A gripper's two flat fingers carry a wafer pod by the flanges on its sides. Design the pad on each finger's inner face.

x counts from the tool flange, z from the tool's axis, depth from the finger's face. The finger is 6 mm aluminium, ends at x = 333, and near its tip covers only z = 19 to 38.5. When gripped, the pod's wall is at depth 17 and its flange reaches back to depth 4, with its underside at z = 38.5, from x = 145 to 305. Under the flange, round ribs of 12 mm stand out from the wall to depth 11, at x = 190 and 260.

Two rubber buffers must press on the wall; each has a head of 16 x 1.5 mm and a 6 mm stem. A retaining claw outside the finger needs two M3 threads at x = 218 and 233, z = 28.5.

Each pad bears 30 N down and up to 150 N of squeeze. No metal may rub on the pod. 400 a year.

The pad's upper edge is a shelf: the flange rests on it, so the pod hangs by shape and not by friction. I mill it from acetal plate, which is kind to the pod and holds threads.

It is 16 mm thick, which leaves 1 mm to the wall at depth 17. The buffers stand out 1.5 mm, so only rubber touches the wall. To squeeze both by 0.5 mm would take over 600 N (200 mm² each, rubber of 70 Shore A with a modulus of about 5 MPa). 150 N squeezes them by 0.1 mm at most, as such thin heads can hardly bulge. So the finger stops 0.4 to 0.5 mm further out, with the pad 1.4 to 1.5 mm from the wall, and the shelf is about 11.5 mm deep under the flange. That misses the brief's depth of 17 for the gripped pod. The pad must be milled to 15.5 mm instead of 16, which brings the wall to depth 17 within 0.1 mm and leaves the shelf and the ribs' fit as they are.

Two notches, 12.5 mm wide and 6 mm deep, take the ribs. The ribs are round, and 11.7 mm wide where they enter, so the notches place the pod along the finger to about 0.4 mm each way and stop it sliding out.

Between the notches sit the two 6 mm buffer holes and the claw's M3 threads. The pad's own three M4 threads therefore go further out, at x = 286 to 324, and the pad runs on to x = 331 to hold them. All threads go right through, so screws come from the finger's outside.

CAD program (build123d, mm):

```python
"""Finger pad. It lies on its back: x is the brief's x, y is the brief's z, and z is the depth from the finger's face."""

import math
from collections import namedtuple
from build123d import *

PAD_X, PAD_Z, PAD_T, PAD_SCREWS = (150, 331), 28.5, 16, [(286, 4), (305, 4), (324, 4), (218, 3), (233, 3)]
BUFFER_STEM = (6, 8)
BUFFER_X = 19
RIB_X, RIB_D, NOTCH_DEEP = 35, 12, 6  # the carrier's ribs, from its middle, and the pads' notches for them
CARRIER_X = 225
PITCH = {2.5: 0.45, 3: 0.5, 4: 0.7, 5: 0.8, 6: 1, 8: 1.25, 10: 1.5, 12: 1.75}
CLEAR = {2.5: 2.9, 3: 3.4, 4: 4.5, 5: 5.5, 6: 6.6, 8: 9, 10: 11}  # ISO 273 medium
HEAD = {2.5: 4.5, 3: 5.5, 4: 7, 5: 8.5, 6: 10, 8: 13, 10: 16}  # ISO 4762
DOWN = (0, 0, -1)
NORTH = (0, 1, 0)
ABOUT_X, ABOUT_Y = Plane((0, 0, 0), NORTH, DOWN), Plane.XY  # for profiles of (radius, length) about those axes
DRILL_POINT = math.tan(math.radians(20))


def box_points(x0, x1, y0, y1, r=0):
    return [(x0, y0, r), (x1, y0, r), (x1, y1, r), (x0, y1, r)]


def corners(points):
    """A closed outline as (point, None) or (point, middle of the arc that leads to it). A third number rounds a corner, or chamfers it if negative."""
    out = []
    for before, here, after in zip(points[-1:] + points[:-1], points, points[1:] + points[:1]):
        p, size = Vector(here[:2]), here[2] if len(here) > 2 else 0
        a, b = (Vector(before[:2]) - p).normalized(), (Vector(after[:2]) - p).normalized()
        half = math.radians(a.get_angle(b)) / 2
        if size > 0:
            run = size / math.tan(half)
            out += [(p + a * run, None), (p + b * run, p + (a + b).normalized() * (size / math.sin(half) - size))]
        else:
            out += [(p - a * size, None), (p - b * size, None)] if size else [(p, None)]
    return out


def outline(points, plane=Plane.XY):
    path = corners(list(points))
    edges = [Edge.make_line(a, b) if mid is None else Edge.make_three_point_arc(a, mid, b) for (a, _), (b, mid) in zip(path[-1:] + path[:-1], path) if (a - b).length > 1e-6]
    return plane * Face(Wire(edges))


def prism(points, low, high, plane=Plane.XY, mode=Mode.ADD):
    extrude(outline(points, plane.offset(low)), high - low, dir=plane.z_dir, mode=mode)


def spun(profile, axis):
    return Solid.revolve(outline(profile, {"x": ABOUT_X, "y": ABOUT_Y, "z": Plane.XZ}[axis]), 360, {"x": Axis.X, "y": Axis.Y, "z": Axis.Z}[axis])


Bore = namedtuple("Bore", "kind at way d depth blind head over", defaults=(False, 0, 0))


def plain(at, way, d, depth):
    return Bore("plain", Vector(at), Vector(way), d, depth)


def tapped(at, way, m, depth, blind=False):
    """Through a wall of that depth, or blind for a screw that goes in so far."""
    return Bore("tapped", Vector(at), Vector(way), m, round(depth + (1.5 * PITCH[m] + 0.3) * blind, 1), blind)


def core_drill(hole):
    """Diameter and full depth of the drill that goes first."""
    if hole.kind == "tapped":
        return round((hole.d - PITCH[hole.d]) * 20 + 0.4) / 20, hole.depth + (1.5 * PITCH[hole.d] + 0.2) * hole.blind
    if "reamed" in hole.kind:
        return hole.d - 0.2, hole.depth + (hole.blind and hole.kind == "reamed")
    return (hole.d if hole.kind in ("plain", "sunk") else CLEAR[hole.d]), hole.depth


def hole_solid(hole):
    core, depth = core_drill(hole)
    if hole.kind == "counterbored":
        steps = [(HEAD[hole.d] / 2 + 0.5, 0), (HEAD[hole.d] / 2 + 0.5, hole.head), (core / 2, hole.head), (core / 2, depth)]
    elif hole.kind == "countersunk":
        steps = [(1.12 * hole.d + 0.1, 0), (core / 2, 1.12 * hole.d + 0.1 - core / 2), (core / 2, depth)]
    else:
        steps = [(hole.d / 2, 0), (hole.d / 2, hole.depth), *([(core / 2, hole.depth), (core / 2, depth)] if depth > hole.depth else [])]
    return Plane(hole.at, z_dir=hole.way) * spun([(0, 0), *steps, (0, depth + hole.blind * core / 2 * DRILL_POINT)], "z")


def drill(holes):
    add([hole_solid(hole) for hole in holes], mode=Mode.SUBTRACT)


PAD_POINTS = box_points(*PAD_X, PAD_Z - 10, PAD_Z + 10, 2)
BUFFER_SPOTS = [(CARRIER_X + side * BUFFER_X, PAD_Z, PAD_T) for side in (-1, 1)]
PAD_HOLES = [*(tapped((x, PAD_Z, PAD_T), DOWN, m, PAD_T) for x, m in PAD_SCREWS), *(plain(p, DOWN, BUFFER_STEM[0], PAD_T) for p in BUFFER_SPOTS)]
PAD_NOTCHES = [box_points(x - RIB_D / 2 - 0.25, x + RIB_D / 2 + 0.25, PAD_Z - 22, PAD_Z + 22) for x in (CARRIER_X - RIB_X, CARRIER_X + RIB_X)]

with BuildPart() as part:
    prism(PAD_POINTS, 0, PAD_T)
    for notch in PAD_NOTCHES:
        prism(notch, PAD_T - NOTCH_DEEP, PAD_T, mode=Mode.SUBTRACT)
    drill(PAD_HOLES)

result = part.part
```
